A plastic plate is bolted to a steel yoke by four M5 screws, and it works loose if the plastic carries the clamp force. Each screw therefore gets a small part round it that takes the force and also locates the plate. That makes 20,000 a year.

From the yoke's face: the yoke has a recess of 7 H7, 1.6 mm deep, round each thread. The plate has a 7.1 mm hole, and the plastic under the screw's head is 6.5 mm thick. The head is 8.5 mm across and the screw is tightened to 1.5 N m. The plate must still be gripped lightly so that it cannot rattle. It has to go together by hand.

The part is a plain sleeve, turned, drilled and parted off in one chucking from cold-drawn stainless steel 303, which needs no plating that would upset the fit. A small boring bar chamfers the far end of the bore from inside before the sleeve is parted off.

The outside is 6.98 mm, a hand fit in the 7 H7 recess, and the 5.3 mm bore clears the screw's thread. It does not clear the fillet under the head, which may be 5.7 mm across, so the head could ride on a sharp edge there. The bore therefore has 0.2 mm chamfers at both ends, which open it to 5.7 mm, and the outer chamfers are only 0.15 mm to keep the end faces wide enough. Recess and plastic add up to 8.1 mm. I make the sleeve 8.0 mm long, so the head must squeeze the plate by 0.1 mm before it lands on steel. That takes 0.7 kN if only the 17 mm² of plastic straight under the head gives way, and up to 2.5 kN as the load spreads. At 1.5 N m the screw has only 1.5 kN, so the plate carries half of it or more, and the head may never reach the sleeve. I therefore ask the designer who sets the tightening for 3 N m instead, which gives about 3 kN and lands the head on the sleeve even if the plate takes 2.5 kN. As the plastic relaxes, the sleeve then takes over most of its share.

At 3 N m the screw pulls with about 3 kN. The outer chamfers, which lead the sleeve in, and those in the bore leave 9.5 mm² at each end, so the stress is about 315 MPa at most. Cold-drawn 303 bar of this size bears that, as it yields at about 400 MPa. Outer chamfers of 0.3 mm would leave only 6.45 mm², and the 465 MPa on it would be too much. Both ends are alike, and the sleeve can go in either way round.

CAD program (build123d, mm):

```python
"""Centring sleeve. Locates the pusher on the yoke, and takes the screw's clamp force off the plastic."""

from build123d import *

SLEEVE_LEAD_IN = 0.15  # small, to keep the end faces wide enough for the clamp force
FILLET_ROOM = 0.2  # at both ends of the bore, for the fillet under the screw's head
RECESS_D, RECESS_DEPTH = 7, 1.6  # H7 for centring sleeves
SLEEVE_BORE, SLEEVE_PLAY = 5.3, 0.02
SLEEVE_NIP = 0.1  # each screw's head squeezes the pusher by this, then bears on its sleeve; that takes 3 N m
PUSHER_T = 12
PUSHER_CBORE_DEPTH = 5.5
SLEEVE_L = RECESS_DEPTH + PUSHER_T - PUSHER_CBORE_DEPTH - SLEEVE_NIP


def half_section(*corners):
    """The half section of a round piece about z, from (diameter, z) corners."""
    with BuildSketch(Plane.XZ) as section:
        with BuildLine():
            Polyline(*[(d / 2, z) for d, z in dict.fromkeys(corners)], close=True)
        make_face()
    return section.sketch


def ring_section(bore, outside, length, inner=0.0, outer=0.0, start=0.0):
    """The half section of a plain ring, with its inner and outer edges chamfered."""
    end = start + length
    corners = [(bore, start + inner), (bore + 2 * inner, start), (outside - 2 * outer, start), (outside, start + outer),
               (outside, end - outer), (outside - 2 * outer, end), (bore + 2 * inner, end), (bore, end - inner)]
    return half_section(*corners)


with BuildPart() as sleeve:
    revolve(ring_section(SLEEVE_BORE, RECESS_D - SLEEVE_PLAY, SLEEVE_L, inner=FILLET_ROOM, outer=SLEEVE_LEAD_IN), Axis.Z)

result = sleeve.part
```
